Two levers, side by side, carry the closing spring's push to the breaker's toggle. Two pins of one design tie them together, so 6,000 are needed a year.

The levers are 4 thick and must stand 28 apart. Their holes are 8, countersunk to 9.2 on both faces.

- The first pin carries the spring's guide: an eye of bore 10, 6 wide, in the middle, with loose sleeves of bore 10 on either side. The guide turns on it, and the spring pushes with an estimated 780 N.
- The second strikes two toggle links, each 4 wide, with their middles 5.25 from the centre. The spring's 17.2 J over 0.76 rad, at 35.8 mm from the pivot, give 630 N on average, plus the blow as they meet.

Cams turn only 1 mm outside the levers and pass over the first pin's ends when the spring is charged. The mechanism is greased.

The spring's pin has the harder static load, so it sizes both. Between lever centres 32 apart, 780 N in the middle give 780 x 32 / 4 = 6.2 N m. In a diameter of 9.9 that is 65 MPa. The margin is there for the toggle's blow, which I can't calculate well.

The 9.9 also runs freely in the guide's eye of 10. At each end a shank of 8 passes through the lever, and the shoulders between them, 28 apart, set the levers' distance.

The cams leave 1 mm beside the levers, which rules out clips or raised heads. I rivet both ends flush into the countersinks. That needs steel that spreads without cracking and still carries load: 23MnB4, a cold-heading grade. The pins are turned from bar and zinc plated. The model shows them riveted: they are turned with straight shanks, about 4.1 long, and the extra 0.1 fills the countersink.

Since it is the same at both ends, the pin can't be fitted the wrong way round.

The model, in OpenSCAD:

```openscad
// Drive pin, as riveted. Its shanks are turned straight, or they wouldn't enter the levers.

$fn = 96;

SINK = 0.6;  // depth of the countersink that a stud is riveted flush into
RUN = 0.1;  // a running pin under its hole
DRIVE_X = 16;
LEAF_T = 4;

d = 10 - RUN;
shank = 8;
half = DRIVE_X;

end = half + LEAF_T / 2;
shoulder = half - LEAF_T / 2;

// Half section (radius, z), with a rivet head at both ends
rotate_extrude()
    polygon([
        [0, -end],
        [shank / 2 + SINK, -end],
        [shank / 2, -end + SINK],
        [shank / 2, -shoulder],
        [d / 2, -shoulder],
        [d / 2, shoulder],
        [shank / 2, shoulder],
        [shank / 2, end - SINK],
        [shank / 2 + SINK, end],
        [0, end]
    ]);
```
